Each end of a robot's gas spring swings on a pin, in a spherical roller bearing inside a cast eye. The eye is open on its outer side. Design what closes it. Depths are from the eye's outer face.

- Outer face: 116 mm diameter, with six M5 threads on a 101 mm circle.
- Bore: 85 mm. The bearing's outer ring begins 24.5 mm down and must be kept from creeping outward.
- The pin's end washer, 54 mm across, and its screw stand 18 mm out from the bearing, and turn relative to the eye.
- The bearing is greased from outside in service, without taking this part off.
- Screw heads must not stand out, as cables pass close by.
- Splashes and dust; side forces are small.
- 3,000 a year.

One piece can close the eye and hold the bearing if it has a deep hollow spigot. Every surface is round, so it is turned from aluminium bar, which cuts fast and is strong enough for small side forces. It is then drilled and painted.

The spigot is 84.9 mm outside, which slides into the 85 mm bore, and 24.5 mm long, so its end meets the outer ring. Its 74 mm bore keeps it off the rollers' side and clear of the 54 mm washer. The pin's screw ends 18 mm from the bearing, which leaves 6.5 mm under the cap.

The flange is 114 mm across, just inside the eye's edge, and 9 mm thick. That thickness gives 5 mm of counterbore for the M5 heads, which end flush, over 4 mm of clamped metal. An M6 thread through the centre is the grease port, closed by a plug.

The part in build123d (millimetres):

```python
"""Balancer cap."""

import math
from dataclasses import dataclass, replace
from build123d import *

X, Y, Z, ORIGIN = Vector(1, 0, 0), Vector(0, 1, 0), Vector(0, 0, 1), Vector(0, 0, 0)
LEAD_IN = 0.8
PITCH = {3: 0.5, 4: 0.7, 5: 0.8, 6: 1, 8: 1.25, 10: 1.5, 12: 1.75, 16: 2, 20: 2.5}
TAP_DRILL = {3: 2.5, 4: 3.3, 5: 4.2, 6: 5, 8: 6.8, 10: 8.5, 12: 10.2, 16: 14, 20: 17.5}
CLEARANCE = {3: 3.4, 4: 4.5, 5: 5.5, 6: 6.6, 8: 9, 10: 11, 12: 13.5, 16: 17.5, 20: 22}
COUNTERBORE = {5: 10, 6: 11, 8: 15, 10: 18, 12: 20, 16: 26, 20: 40}
BEARINGS = {"6902": (15, 28, 7), "6905": (25, 42, 9), "6205": (25, 52, 15), "6907": (35, 55, 10), "16007": (35, 62, 9), "6910": (50, 72, 12), "6011": (55, 90, 18), "6913": (65, 90, 13), "22209": (45, 85, 23)}  # bore, outside, width


def across(way):
    """The two axes that lie square to an axis."""
    return (Y, Z) if abs(way.X) > 0.9 else (X, Z) if abs(way.Y) > 0.9 else (X, Y)


def polar(radius, angle, way=Z):
    u, v = across(way)
    return (u * math.cos(math.radians(angle)) + v * math.sin(math.radians(angle))) * radius


def spaced(count, start=0, without=()):
    return [start + 360 * k / count for k in range(count) if k not in without]


def ring_of(centre, way, radius, angles):
    return tuple(Vector(centre) + polar(radius, a, way) for a in angles)


def rod(d, start, end):
    start, end = Vector(start), Vector(end)
    return Solid.make_cylinder(d / 2, (end - start).length, Plane(start, z_dir=end - start))


def corners(points):
    """A closed outline as (start, middle of the arc or None, end). A third number rounds a corner, or chamfers it if negative."""
    turns = []
    for before, here, after in zip([points[-1], *points], points, [*points[1:], points[0]]):
        p, size = Vector(*here[:2]), here[2] if len(here) > 2 else 0
        a, b = (Vector(*before[:2]) - p).normalized(), (Vector(*after[:2]) - p).normalized()
        half = math.radians(a.get_angle(b)) / 2
        leg = size / math.tan(half) if size > 0 else -size
        middle = p + (a + b).normalized() * (size / math.sin(half) - size) if size > 0 else None
        turns.append((p + a * leg, middle, p + b * leg))
    path = [part for turn, then in zip(turns, [*turns[1:], turns[0]]) for part in (turn, (turn[2], None, then[0]))]
    return [part for part in path if (part[0] - part[2]).length > 1e-6]


def outline(points, plane=Plane.XY):
    edges = [Edge.make_line(a, b) if m is None else Edge.make_three_point_arc(a, m, b) for a, m, b in corners(points)]
    face = Face(Wire(edges))
    return plane.location * (face if face.normal_at().Z > 0 else -face)


def spin(profile, way=Z, at=ORIGIN, mode=Mode.ADD):
    """Revolves a profile of (radius, station) about an axis through a point."""
    radial = across(way)[0]
    revolve(outline(profile, Plane(at, x_dir=radial, z_dir=radial.cross(way))), Axis(at, way), mode=mode)


@dataclass(frozen=True)
class Holes:
    """Like holes that enter at the points, against "way". sink: the depth of a counterbore above them. run_out: how far a blind one is drilled past its thread, if not 3 pitches."""
    points: tuple
    way: Vector
    d: float
    depth: float
    thread: bool = False
    blind: bool = False
    sink: float = 0
    sink_d: float = 0
    reamed: bool = False
    run_out: float = 0

    @property
    def drill(self):
        return TAP_DRILL[self.d] if self.thread else round(self.d - 0.3, 1) if self.reamed else self.d

    @property
    def drilled(self):
        return self.depth + (self.run_out or 3 * PITCH[self.d]) if self.thread and self.blind else self.depth

    def solids(self):
        steps = [(self.d, 0, self.depth)]
        steps += [(self.drill, self.depth, self.drilled)] if self.drilled > self.depth else []
        steps += [(self.sink_d, -self.sink, 0)] if self.sink else []
        return [rod(d, p - self.way * a, p - self.way * b) for p in self.points for d, a, b in steps]

    def threads(self):
        return [{"male": False, "d": self.d, "pitch": PITCH[self.d], "from": list(p), "to": list(p - self.way * self.depth)} for p in self.points]

    def moved(self, place):
        return replace(self, points=tuple(point(place, p) for p in self.points), way=heading(place, self.way))


@dataclass(frozen=True)
class Screws:
    """A set of screws: the points under their heads, the way the heads face, and the thickness that they clamp."""
    size: int
    length: int
    grip: float
    points: tuple
    way: Vector
    standard: str = "ISO4762"

    def clear(self, sink=0):
        return Holes(self.points, self.way, CLEARANCE[self.size], self.grip, sink=sink, sink_d=COUNTERBORE.get(self.size, 0))

    def tapped(self, through=0):
        depth = through or self.length - self.grip + 2 * PITCH[self.size]
        return Holes(tuple(p - self.way * self.grip for p in self.points), self.way, self.size, depth, thread=True, blind=not through)

    def moved(self, place):
        return replace(self, points=tuple(point(place, p) for p in self.points), way=heading(place, self.way))

    def places(self):
        return [Plane(p, z_dir=self.way).location for p in self.points]


def point(place, *p):
    return (place * Pos(*p)).position


def heading(place, way):
    return point(place, way) - place.position


def machine(*features):
    for feature in features:
        add(feature.solids(), mode=Mode.SUBTRACT)


def plugs(points, way, through, size=10):
    """Tapped grease ports, closed by screw plugs."""
    return Screws(size, size, 0, tuple(Vector(p) for p in points), way).tapped(through)


EYE_R = 58
EYE_W = 72
CAP_T = 9
CAP_SCREWS = Screws(5, 14, 4, ring_of(-Y * (EYE_W / 2 + 4), Y, 50.5, spaced(6, 0)), -Y)
EYE_BEARING = BEARINGS["22209"]
CAP_SPIGOT = (EYE_W - EYE_BEARING[2]) / 2
BALANCER_CAP_PROFILE = [(0, CAP_T), (EYE_R - 1, CAP_T, -1.5), (EYE_R - 1, 0), (EYE_BEARING[1] / 2 - 0.05, 0), (EYE_BEARING[1] / 2 - 0.05, -CAP_SPIGOT, -LEAD_IN), (37, -CAP_SPIGOT), (37, 0), (0, 0)]
ON_CAP = Plane(-Y * EYE_W / 2, x_dir=X, z_dir=-Y).location
BALANCER_CAP_HOLES = CAP_SCREWS.moved(ON_CAP.inverse()).clear(sink=CAP_T - 4)
CAP_PORT = plugs([Z * CAP_T], Z, CAP_T, 6)  # greases the eye's bearing

with BuildPart() as cap:
    spin(BALANCER_CAP_PROFILE)
    machine(BALANCER_CAP_HOLES, CAP_PORT)

result = cap.part
```
